Insulating body of a car charger's outlet. Sizes in mm from the outlet's centre; Z back from the charger's front.

- Plug: Type 2, IEC 62196-2. Well Ø51.8, flat 18.9 above centre, 35.5 deep from a rim at Z 3.8.
- Housing panel: front face at Z 17, hole Ø61, recess wall at radius 48, with straight 45° flanks that touch this circle (over the hinge they end in a flat 50.5 above centre), four Ø3.9 screw holes on radius 34.5 at 45°. The joint must stop water jets.
- Contacts at the standard's positions: five with Ø10.6 collars, two with Ø6.8, front of collars at Z 43.5, loaded from behind and sealed. A retainer seats behind them at Z 49.5 on three 2.9 thread-forming screws: one 17.5 above centre, two 12 below it and 19.5 to either side.
- Lock: Ø4 pin from above at Z 26; its actuator seats 22.9 above centre, with its ears at Z 31 on two 2.9 thread-forming screws, 24.6 above centre and 10 to either side. Locked, the pin reaches 5.6 into the well; the actuator guides it over a length of 12.
- Cover: hinge pin Ø3 × 38, 43 above centre at Z 5.8, hub 30 wide; its soft lip, Ø57.6, lands on the rim. A spring round the pin shuts it; the spring's short leg points back to Z 13.1 and presses down on this part, 39.1 above centre and 11.4 to the right as seen from the front.
- Rain in the well must drain outside the housing.
- Plug push 100 N; pull on the lock 400 N.
- 230 V to neutral, 32 A, flame-retardant.
- 20,000 yearly.

One moulding in flame-retardant PA6-GF30 joins plug, lock, cover and housing, so their positions don't add up errors. The glass gives stiffness and holds thread-forming screws.

A 3.5 thick flange, Ø89, sits on the panel. An 80 × 2 O-ring lies in a 1.5 deep groove outside the screws, squeezed by 25%, so the screw holes need no seals. The four screws enter blind bosses from behind and share the 400 N pull.

The well wall is 2.6, with a 45° lead-in at the mouth. At the lock it is 4 thick, less a 2 mm gland for the pin's O-ring; the rest is the pin's fulcrum. With the pull at half the pin's reach, 2.8 into the well, and the far end of the actuator's guide pushing back, it takes 400 × 18.8 / 15 = 501 N. It bears 501 / (4 × 2) = 63 MPa on average, and more at its edge.

A sloping gutter under the well leads to a 3 mm drain at Z 11, in front of the flange. A notch in each contact tube lets that drain too, but for a puddle up to 0.4 deep at the back, where the bore is wider; it stays below the contact.

Two lugs hold the hinge pin outside the 30 mm hub. Pins from the side form hinge, lock and drain holes; the contact bores have 0.6° of draft.

The part in build123d (millimetres):

```python
"""Socket."""

import math
from build123d import *

DRAFT = 0.6
PLAY = 0.2
TAPER = math.tan(math.radians(DRAFT))
ROOT = 0.7
SMALL_ROOT = 0.5
RECESS = 17
MOUTH, WELL_DEEP, WELL_D, WELL_FLAT, WELL_WALL, TUBE_SUNK = 3.8, 35.5, 51.8, 18.9, 2.6, 8
FLOOR = MOUTH + WELL_DEEP
MOUTH_R, LEAD_IN, DRAIN_D, DRAIN_Z, FALL = 29.7, 1.5, 3, 11, 2
POWER = {"L1": (-16, 0), "L2": (-8, -13.9), "L3": (8, -13.9), "N": (16, 0)}  # from the front, N and CP are on the left
EARTH, PILOT = {"PE": (0, 0)}, {"CP": (8, 11.2), "PP": (-8, 11.2)}
POWER_SIZES = dict(mouth=16, tube=13.8, pin=6, sleeve=8.6, collar=10.6, barrel=6.4, wire=3.6, slit=1, land=4, relief=22)
EARTH_SIZES = POWER_SIZES | dict(mouth=13.5)  # earth makes first, the pilots last
PILOT_SIZES = dict(mouth=18.5, tube=9.3, pin=3, sleeve=4.8, collar=6.8, barrel=3.4, wire=1.2, slit=0.6, land=4, relief=17)
POLES = [(POWER.values(), POWER_SIZES), (EARTH.values(), EARTH_SIZES), (PILOT.values(), PILOT_SIZES)]
COLLAR_Z = 43.5
FLOAT = 0.5
GLAND_L = 2.4
SPLAY = 0.5
RETAINER_Z = 49.5
RETAINER_SCREWS = [(0, 17.5), (19.5, -12), (-19.5, -12)]
SOCKET_R = 44.5
SOCKET_T = 3.5
SOCKET_PCR = 34.5
RING = (80, 2)
LOCK_Z = 26
LOCK_D = 4
LOCK_SEAT = 31
LOCK_FACE, LOCK_GLAND = WELL_FLAT + 4, (6.4, 2)  # the gland squeezes its O-ring on to the pin by a fifth
LOCK_SCREWS = [(10, 24.6), (-10, 24.6)]
TAB_W = 30
HINGE_Y = 43
HINGE_Z = 5.8
PIN_D = 3
PIN_L = 38
LUG_R = 3.7
LUG_T = (PIN_L - TAB_W) / 2 - PLAY
WIRE = 1.1
COIL_D = 6.7
COIL_TURNS = 19.75
COIL_PITCH = 1.15
LEG_X = COIL_TURNS * COIL_PITCH / 2
UP = (Align.CENTER, Align.CENTER, Align.MIN)
SOCKET_SCREWS = [(SOCKET_PCR * math.cos(a), SOCKET_PCR * math.sin(a)) for a in (math.radians(45 + 90 * k) for k in range(4))]


def drafted(face, wide, narrow, angle=DRAFT):
    """A face drawn out from depth wide, where it is true to size, to depth narrow."""
    face = face.face()
    solid = Solid.extrude_taper(face if face.normal_at().Z > 0 else -face, (0, 0, abs(narrow - wide)), angle)
    return Pos(0, 0, wide) * (solid if narrow > wide else solid.mirror(Plane.XY))


def post(d, wide, narrow, angle=DRAFT):
    """A drafted boss or core pin on the Z axis."""
    h = abs(narrow - wide)
    return Solid.make_cone(d / 2, d / 2 - h * math.tan(math.radians(angle)), h, Plane((0, 0, wide), z_dir=(0, 0, narrow - wide)))


def rounded(solid, z, radius):
    """A solid with its edges at depth z rounded."""
    return solid.fillet(radius, solid.edges().filter_by_position(Axis.Z, z - 0.01, z + 0.01))


def roots(z):
    """Where walls and bosses stand on the faces at depth z of the piece being built."""
    level = faces().filter_by(Plane.XY).filter_by_position(Axis.Z, z - 0.01, z + 0.01)
    return ShapeList(edge for face in level for wire in face.inner_wires() for edge in wire.edges())


def well(grow):
    """The Type 2 outline: a circle with its flat on top."""
    with BuildSketch() as face:
        Circle(WELL_D / 2 + grow)
        with Locations((0, WELL_FLAT + grow)):
            Rectangle(WELL_D, 20, align=(Align.CENTER, Align.MIN), mode=Mode.SUBTRACT)
    return face.face()


front, spread = RECESS - SOCKET_T, TAPER * WELL_DEEP / 2
with BuildPart() as socket:
    with BuildSketch(Plane.XY.offset(front)):
        Circle(SOCKET_R)
        with Locations((0, HINGE_Y - 4)):
            RectangleRounded(PIN_L + 1, 16.6, 1)
    extrude(amount=SOCKET_T)
    add([post(2 * MOUTH_R, front, MOUTH), drafted(well(WELL_WALL + 0.1), RECESS, FLOOR + WELL_WALL)])
    fillet(roots(RECESS), WELL_WALL / 2 - 0.1)
    with Locations(*SOCKET_SCREWS):
        add(post(7.4, front, RECESS - 11))
        add(post(2.95, RECESS, RECESS - 9.8), mode=Mode.SUBTRACT)
    fillet(roots(front), SMALL_ROOT)
    with BuildSketch(Plane.XY.offset(MOUTH)):  # the round rim is cored above the flat
        Circle(MOUTH_R - 2.2)
        split(bisect_by=Plane.XZ.offset(-LOCK_FACE), keep=Keep.BOTTOM)
    extrude(amount=front - MOUTH, taper=DRAFT, mode=Mode.SUBTRACT)
    add(drafted(Pos(0, LOCK_FACE - 1.5) * Face.make_rect(18, 3), RECESS, LOCK_SEAT - PLAY))
    with Locations(*LOCK_SCREWS):
        add([post(6.2, RECESS, LOCK_SEAT), drafted(Pos(0, -2.5) * Face.make_rect(4.4, 4), RECESS, LOCK_SEAT)])
    add([rounded(drafted(well(spread), MOUTH, FLOOR), FLOOR, WELL_WALL / 2), drafted(well(spread + LEAD_IN), MOUTH, MOUTH + 2 * LEAD_IN, 45)], mode=Mode.SUBTRACT)
    with Locations((0, DRAIN_D - WELL_D / 2 - LEAD_IN)):  # gutter, which falls to a drain behind the flap's seal
        add(post(2 * DRAIN_D, MOUTH, FLOOR, FALL), mode=Mode.SUBTRACT)
    with Locations(Location((0, -WELL_D / 2, DRAIN_Z), (90, 0, 0))):
        Cylinder(DRAIN_D / 2, 10, mode=Mode.SUBTRACT)
    for places, size in POLES:
        with Locations(*places):
            add([post(size["tube"] + 0.2, FLOOR, MOUTH + TUBE_SUNK), post(size["collar"] + 3.6, FLOOR + 1, RETAINER_Z)])
    with Locations(*RETAINER_SCREWS):
        add(post(6.2, FLOOR + 1, RETAINER_Z))
        add(post(2.5, RETAINER_Z, RETAINER_Z - 8), mode=Mode.SUBTRACT)
    fillet(roots(FLOOR), ROOT)
    fillet(roots(FLOOR + WELL_WALL), SMALL_ROOT)
    chamfer(socket.faces().filter_by(Plane.XY).filter_by_position(Axis.Z, MOUTH + TUBE_SUNK - 0.1, MOUTH + TUBE_SUNK + 0.1).edges(), 0.7)
    for places, size in POLES:
        cavity = size["sleeve"] + 2 * SPLAY
        with Locations(*places):
            add([post(cavity, size["mouth"] - FLOAT, COLLAR_Z, -DRAFT), post(size["collar"] + 0.5, RETAINER_Z, COLLAR_Z - GLAND_L),
                 post(size["pin"] + 0.8, MOUTH, size["mouth"])], mode=Mode.SUBTRACT)
            add(drafted(Pos(0, 1.55 - cavity / 2) * Face.make_rect(1.2, 3), MOUTH + TUBE_SUNK, size["mouth"]), mode=Mode.SUBTRACT)  # lets the cavity drain
    with Locations(*LOCK_SCREWS):
        add(post(2.5, LOCK_SEAT, RECESS + 1), mode=Mode.SUBTRACT)
    with Locations(Location((0, LOCK_FACE, LOCK_Z), (90, 0, 0))):
        Cylinder(LOCK_D / 2 + 0.15, LOCK_FACE - WELL_FLAT + 1, align=UP, mode=Mode.SUBTRACT)
        Cylinder(LOCK_GLAND[0] / 2, LOCK_GLAND[1], align=UP, mode=Mode.SUBTRACT)
    with BuildSketch(Plane.XY.offset(RECESS)):  # groove for the O-ring
        Circle(sum(RING) / 2 + 0.65 * RING[1])
        Circle(sum(RING) / 2 - 0.65 * RING[1], mode=Mode.SUBTRACT)
    extrude(amount=-0.75 * RING[1], mode=Mode.SUBTRACT)
    fillet(socket.edges(Select.LAST).group_by(Axis.Z)[0], SMALL_ROOT)
    with BuildPart() as lug:
        with BuildSketch(Plane.XY.offset(front)):
            with Locations((PIN_L / 2 - LUG_T / 2, HINGE_Y)):
                Rectangle(LUG_T, 2 * LUG_R + 0.2)
        extrude(amount=HINGE_Z - LUG_R - front, taper=DRAFT)
        fillet(lug.edges().group_by(Axis.Z)[0].filter_by(Axis.X), LUG_R - 0.2)
        mirror(about=Plane.YZ)
    with Locations(Location((0, HINGE_Y, HINGE_Z), (0, 90, 0))):
        Cylinder(PIN_D / 2, PIN_L + 1, mode=Mode.SUBTRACT)
    with Locations((-LEG_X, HINGE_Y - (COIL_D + WIRE) / 2, front)):  # stop for the spring's short leg
        Box(4, 3, 3, align=(Align.CENTER, Align.MAX, Align.MAX))

result = socket.part
```
